Two 6 mm cables come up through the hollow shaft of a solar tracker's head, which turns 163° each way round that shaft. They should twist inside the shaft, and never at their plugs. We need something fixed to the head that holds them just above the shaft.

Datum: the shaft's axis and the floor of the head. The shaft ends 50.5 mm up. Round it, up to that height, a wheel and vane sweep a radius of 49 mm. The floor has M4 threads, 9.5 deep, at x = -67, y = ±8; only the -x side is free.

The cables are held by a split rubber grommet for a 20 mm hole in 2 mm sheet; its lip is 1.5 mm thick. Plugs of 14 by 5 mm must pass. Allow for a 20 N tug. 25 a year.

The support must stand outside the wheel and reach back over it, so a Z-shaped strip does it: a foot, an upright and an arm. The upright's inner face is at 54 mm, 5 mm clear of the vane. The arm's underside is at 54 mm, so the grommet's lip is 2 mm above the end of the shaft at rest. With 1 mm it would rub on the shaft: a 20 N tug down the shaft lowers the 55 mm arm on its 55 mm upright by 20 × (55³ / 3 + 55² × 55) / (193,000 × 20) = 1.1 mm. In the tug the arm also tilts, which lowers the lip's far edge, 11 mm beyond the middle of the hole, by another 11 × 20 × (55² / 2 + 55 × 55) / (193,000 × 20) = 0.3 mm, so the lip keeps about 0.6 mm.

The strip is 30 mm wide, which leaves 5 mm on each side of the 20 mm hole. A 20 N tug bends it most at the foot's screws, 67 mm away, with 1,340 N mm; on the 21 by 2 mm left between and beside the holes that is 96 MPa, under half the yield of stainless 304. The same strip needs no coating.

The foot points away from the wheel, so a key reaches both M4 screws from above. Two bends with a 2 mm inner radius form the part after laser cutting, and the grommet's 2 mm sheet sets the thickness.

The model, in build123d:

```python
"""Cable bridge. About the polar axis. It holds the harness over the shaft, so that the twist stays in the shaft and off the plugs."""

from build123d import *

CLEAR = {2: 2.4, 3: 3.4, 4: 4.5, 5: 5.5, 6: 6.6, 8: 9.0}
POLAR_X = 22
BRIDGE_X, BRIDGE_W, BRIDGE_H, BRIDGE_FOOT, BRIDGE_T = -56, 30, 56, 18, 2  # from the polar axis
GROMMET_D = 20
UNDER = (Align.CENTER, Align.CENTER, Align.MAX)
CUT = Mode.SUBTRACT


def facing(normal, points):
    """Places whose z axis stands out of a face."""
    return [Plane(origin=p, z_dir=normal).location for p in points]


def on_top(points, z):
    return facing((0, 0, 1), [(x, y, z) for x, y in points])


def bored(places, d, depth):
    with Locations(*places):
        Cylinder(d / 2, depth, align=UNDER, mode=CUT)


BRIDGE_SCREWS = [(POLAR_X + BRIDGE_X - 11, y) for y in (-8, 8)]

t, x = BRIDGE_T, BRIDGE_X
with BuildPart() as bridge:
    with BuildSketch(Plane.XZ) as side:
        Polygon((x - BRIDGE_FOOT, 0), (x + t, 0), (x + t, BRIDGE_H - t), (BRIDGE_W / 2, BRIDGE_H - t), (BRIDGE_W / 2, BRIDGE_H), (x, BRIDGE_H), (x, t), (x - BRIDGE_FOOT, t), align=None)
        for corner, radius in (((x, t), t), ((x + t, BRIDGE_H - t), t), ((x + t, 0), 2 * t), ((x, BRIDGE_H), 2 * t)):
            fillet(side.vertices().sort_by_distance(corner)[0], radius)
    extrude(amount=BRIDGE_W / 2, both=True)
    bored(on_top([(0, 0)], BRIDGE_H), GROMMET_D, t)
    bored(on_top([(sx - POLAR_X, y) for sx, y in BRIDGE_SCREWS], t), CLEAR[4], t)

result = bridge.part
```
